This is the front side of a folding workbench's frame, 1,000 mm long overall; 5,000 are needed a year, and the other three sides carry the same board and clamps. Measure from mid-length, the outer face and the lower edge. Corner pieces fill the last 50 mm at each end and plug 28 mm into the rail, with a 4.8 mm rivet 16 mm from its end at height 30. A 20 mm board rests at height 73, its edge 20 mm in, screwed from below at 0 and ±350, 33 mm in, with 4.2 mm screws whose heads are 8 mm across. Leg pivots of 8 mm cross at -437.5, height 45, and +437.5, height 15; brace spacers, 10 mm thick with M5 screws, reach from 50 to 10 mm in at ±230, height 15; bearer rivets of 4.8 mm at ±58, height 45. Leg spacers and bearers butt 40 mm in. Screw heads up to 4.4 mm high stay below the outer face, which takes clamps with 12 × 6 mm feet for an 8 mm slot. The upper edge has a groove for bins, from 3 to 7 mm in and 5 mm deep. Worst load: 1,470 N at mid-length.

Board, clamps and hidden heads all ask for a constant section, so this is an anodised 6063-T6 extrusion, and one die can serve all four sides. It is sawn to 900 mm and drilled in a jig.

The section is 80 × 40 mm with 1.6 mm main walls. A ledge at 73 mm carries the board, and the edge above it stands 0.5 mm clear of the board. The clamp groove is 13 mm high and 6.8 mm deep behind an 8 mm mouth. Below it the outer wall is set back 8.4 mm, so a 4.4 mm head lies 4 mm under the face.

With 1,470 N between pivots 875 mm apart, the moment is 322 Nm and the stress about 43 MPa beside the screw holes there, far below yield. Holes of 11 mm in the lower wall let a driver reach the board's screws. Pivot holes are 8.2 mm. At ±230 the inner wall is opened to 10.1 mm, so each brace spacer seats on the back of the outer wall.

The part in OpenSCAD (millimetres):

```openscad
// Front rail.

$fn = 96;

HEIGHT = 800;
LENGTH = 1000;
BOTH = [-1, 1];
TOP_T = 20;
TOP_SCREW_IN = 33;
TOP_SCREW_X = [-350, 0, 350];
RAIL_H = 80;
RAIL_W = 40;
RAIL_WALL = 1.6;
RAIL_Z = 707;
WEB = 8.4;
DECK = 19.5;
LEDGE = HEIGHT - TOP_T - RAIL_Z;
// T-groove for guide-rail clamps with a 12 x 6 foot
T_MID = 66.5;
T_MOUTH = 8;
T_ROOM = 13;
BIN_GROOVE = [3, 7];
BIN_DEPTH = 5;
RIB_V = 55;
SKIRT_V = 7;
LIP = 2;
CORNER = 50;
CORNER_RIVET = 16;
// the left pivots lie above the middle and the right ones below, so the legs stack
MID_Z = 737;
PIVOT_X = 437.5;
PIVOT_STEP = 15;
SCREW_HOLE = 4.5;
M5_HOLE = 5.5;
RIVET_HOLE = 4.9;
ACCESS = 11;
RAIL_PIVOT_HOLE = 8.2;
CLOSE_HOLE = 10.1;
BEARER_X = 58;
BEARER_RIVET = 28;
BRACE_X = 230;

// Height above the floor of the leg pivots at the left (-1) or right (1) end.
function pivot_z(end) = MID_Z - end * PIVOT_STEP;

BRACE_Z = pivot_z(1);

T_TOP = T_MID + T_ROOM / 2;
T_FLOOR = T_MID - T_ROOM / 2;
VOID = WEB + RAIL_WALL;
RAIL_OUTLINE = [
    [0, 0], [RAIL_W, 0], [RAIL_W, LEDGE], [DECK, LEDGE], [DECK, RAIL_H],
    [BIN_GROOVE[1], RAIL_H], [BIN_GROOVE[1], RAIL_H - BIN_DEPTH],
    [BIN_GROOVE[0], RAIL_H - BIN_DEPTH], [BIN_GROOVE[0], RAIL_H], [0, RAIL_H],
    [0, T_MID + T_MOUTH / 2], [RAIL_WALL, T_MID + T_MOUTH / 2], [RAIL_WALL, T_TOP], [WEB, T_TOP],
    [WEB, T_FLOOR], [RAIL_WALL, T_FLOOR], [RAIL_WALL, T_MID - T_MOUTH / 2], [0, T_MID - T_MOUTH / 2],
    [0, RIB_V], [LIP, RIB_V], [LIP, T_FLOOR - LIP], [WEB, T_FLOOR - LIP],
    [WEB, LIP], [LIP, LIP], [LIP, SKIRT_V], [0, SKIRT_V]];
RAIL_HOLLOW = [
    [VOID, RAIL_WALL], [RAIL_W - RAIL_WALL, RAIL_WALL], [RAIL_W - RAIL_WALL, LEDGE - RAIL_WALL],
    [DECK - RAIL_WALL, LEDGE - RAIL_WALL], [DECK - RAIL_WALL, RAIL_H - RAIL_WALL], [VOID, RAIL_H - RAIL_WALL]];
RAIL_R = 0.5;  // the die's corner radius
ONE_WALL = 5;  // how deep a drill goes for one wall
EPS = 0.01;

length = LENGTH - 2 * CORNER;

// A profile with rounded corners, both inner and outer.
module rounded(points) {
    offset(r = -RAIL_R) offset(r = 2 * RAIL_R) offset(delta = -RAIL_R)
        polygon(points);
}

// A hollow bar as long as the rail.
module bar() {
    rotate([90, 0, 90])
        linear_extrude(length, center = true)
            difference() {
                rounded(RAIL_OUTLINE);
                rounded(RAIL_HOLLOW);
            }
}

// Drills to cut from the part; a negative depth goes against the plane's normal.
module drill(points, d, depth) {
    for (p = points)
        translate([p[0], p[1], depth < 0 ? depth : -EPS])
            cylinder(d = d, h = abs(depth) + EPS);
}

// An upright plane at depth y, with its normal to the front.
module upright(y) {
    translate([0, y, 0]) rotate([90, 0, 0]) children();
}

corner_rivets = [for (s = BOTH) [s * (length / 2 - CORNER_RIVET), MID_Z - RAIL_Z]];
pivots = [for (s = BOTH) [s * PIVOT_X, pivot_z(s) - RAIL_Z]];
braces = [for (s = BOTH) [s * BRACE_X, BRACE_Z - RAIL_Z]];
bearers = [for (s = BOTH) [s * BEARER_X, LEDGE - BEARER_RIVET]];

difference() {
    bar();
    upright(WEB) drill(corner_rivets, RIVET_HOLE, -ONE_WALL);
    // the top's screws with a way in for the driver
    translate([0, 0, LEDGE])
        drill([for (x = TOP_SCREW_X) [x, TOP_SCREW_IN]], SCREW_HOLE, -ONE_WALL);
    drill([for (x = TOP_SCREW_X) [x, TOP_SCREW_IN - 1]], ACCESS, ONE_WALL);
    upright(WEB) drill(pivots, RAIL_PIVOT_HOLE, -RAIL_W);
    upright(WEB) drill(braces, M5_HOLE, -ONE_WALL);
    upright(RAIL_W) drill(braces, CLOSE_HOLE, ONE_WALL);
    upright(RAIL_W) drill(bearers, RIVET_HOLE, ONE_WALL);
}
```
